Each strap of a kneeling support ends in a fitting that goes onto a 20 mm tube from the side and comes off again by hand, with the strap's length left alone. The webbing is 50 mm wide and 1.2 mm thick and pulls with up to 500 N, within 13 degrees of square to the tube. The fitting has to roll on the tube as the leg moves, and the pull should tend to seat it, not lift it. A locating stud with a 3 mm tail stands on it, square to the pull within a degree and aimed at the tube's centre; a 0.4 mm spring lies under the stud. On the side away from the strap, the floor comes within 19 mm of the tube's centre. Water and grit are normal. 12,000 a year.

A J-shaped hook does all of this in one stamping: a flat plate for the webbing and a narrow tongue curled round the tube.

- **Curl:** 11.7 mm inside radius through 127 degrees, then 3 mm straight. The plate is meant to lean 19 degrees off the strap, so the pull passes through the tube's centre. The tongue ends about 30 degrees past that line, so tension draws the hook on.
- **Strength:** at the 12 mm neck, 500 N × 12.4 mm over 12 × 2²/6 = 8 mm³ gives about 780 MPa. That calls for 2 mm 420 stainless, hardened after forming.
- **Floor side:** the tongue tapers to 7 mm and stays within 14 mm of the tube's centre.
- **Webbing:** the outer slot is 52 mm long, with a 5 mm end bar for the loop. A second, wider slot lies inboard.

The stud's 3.1 mm hole is at 20 degrees round the curl, and is drilled after curling so that it stays round.

The model, in build123d:

```python
"""Strap plate. The origin is on its back, 12.6 over the tube's centre; x points toward the webbing, z away from the tube."""

from build123d import *

TUBE_D = 20
PLATE_T, PLATE_L, PLATE_H, PLATE_SHOULDER, PLATE_NECK = 2, 41, 60, 11, -6.5
PLATE_CORNER_R, PLATE_SHOULDER_R, PLATE_NECK_R = 3, 5, 2
PLATE_BAR, SLOT_L, OUTER_SLOT_W, INNER_SLOT_W, SLOT_R = 5, 52, 5, 11.5, 1.5
TONGUE_W, TONGUE_R = 12, 11.7
TONGUE_WRAP, TONGUE_END = 127, 3  # its straight end lies past the line of pull, which therefore draws it on
TONGUE_TAPER, TONGUE_TIP_W, TONGUE_TIP_R = 50, 7, 1.5  # it narrows from that angle on, and so lies close on the floor side at the strap's slant
STUD_AT = 20
STUD_D, RIVET_PLAY = 3, 0.1  # its tail, which rivets the spring to the plate


def curl(angle, inside=0):
    """On the hook: that far round the tongue's back, or inside it, with z pointing away from the tube."""
    return Pos(0, 0, -TONGUE_R) * Rot(0, -angle, 0) * Pos(0, 0, TONGUE_R - inside)


STUD = curl(STUD_AT)
END_BAR = PLATE_L - PLATE_BAR  # where each bar of the plate begins
MIDDLE_BAR = END_BAR - OUTER_SLOT_W - PLATE_BAR
PLATE_SLOTS = [(MIDDLE_BAR - INNER_SLOT_W / 2, INNER_SLOT_W), (END_BAR - OUTER_SLOT_W / 2, OUTER_SLOT_W)]
PLATE_CORNERS = [(PLATE_NECK, TONGUE_W / 2, PLATE_NECK_R), (PLATE_SHOULDER, PLATE_H / 2, PLATE_SHOULDER_R), (PLATE_L, PLATE_H / 2, PLATE_CORNER_R)]


def plate_outline():
    """The plate as seen from outside, with its tongue."""
    with BuildSketch() as outline:
        half = [(-TUBE_D, TONGUE_W / 2), *((x, y) for x, y, _ in PLATE_CORNERS)]
        Polygon(*((x, -y) for x, y in half), *half[::-1], align=None)
        for x, y, radius in PLATE_CORNERS:
            fillet([outline.vertices().sort_by_distance((x, side * y))[0] for side in (-1, 1)], radius)
    return outline.sketch


def tongue_face():
    """The middle surface of the tongue's curl, trimmed to the plate's neck and to the taper."""
    taper, tip = (curl(angle, -PLATE_T / 2).position.Z for angle in (TONGUE_TAPER, TONGUE_WRAP))
    with BuildPart() as trim:
        extrude(plate_outline(), amount=2 * TUBE_D, both=True)
        with BuildSketch(Plane.YZ):
            half = [(PLATE_H, TUBE_D), (PLATE_H, taper), (TONGUE_W / 2, taper), (TONGUE_TIP_W / 2, tip)]
            Polygon(*((-y, z) for y, z in half), *half[::-1], align=None)
        extrude(amount=-TUBE_D, mode=Mode.INTERSECT)
    middle = Face.revolve(Edge.make_line((0, -PLATE_H / 2, PLATE_T / 2), (0, PLATE_H / 2, PLATE_T / 2)), 180, Axis((0, 0, -TONGUE_R), (0, -1, 0)))
    return (middle & trim.part).face()


with BuildPart() as plate:
    with BuildSketch():
        add(plate_outline())
        split(bisect_by=Plane.YZ)
        for x, width in PLATE_SLOTS:
            with Locations((x, 0)):
                RectangleRounded(width, SLOT_L, SLOT_R, mode=Mode.SUBTRACT)
    extrude(amount=PLATE_T)
    thicken(tongue_face(), PLATE_T / 2, both=True)
    with BuildSketch(Plane(curl(TONGUE_WRAP))) as end:
        Rectangle(TONGUE_END, TONGUE_TIP_W, align=(Align.MAX, Align.CENTER))
        fillet(end.vertices().group_by(Axis.X)[0], TONGUE_TIP_R)
    extrude(amount=PLATE_T)
    with Locations(STUD * Pos(0, 0, PLATE_T)):
        Hole((STUD_D + RIVET_PLAY) / 2, 2 * PLATE_T)

result = plate.part
```
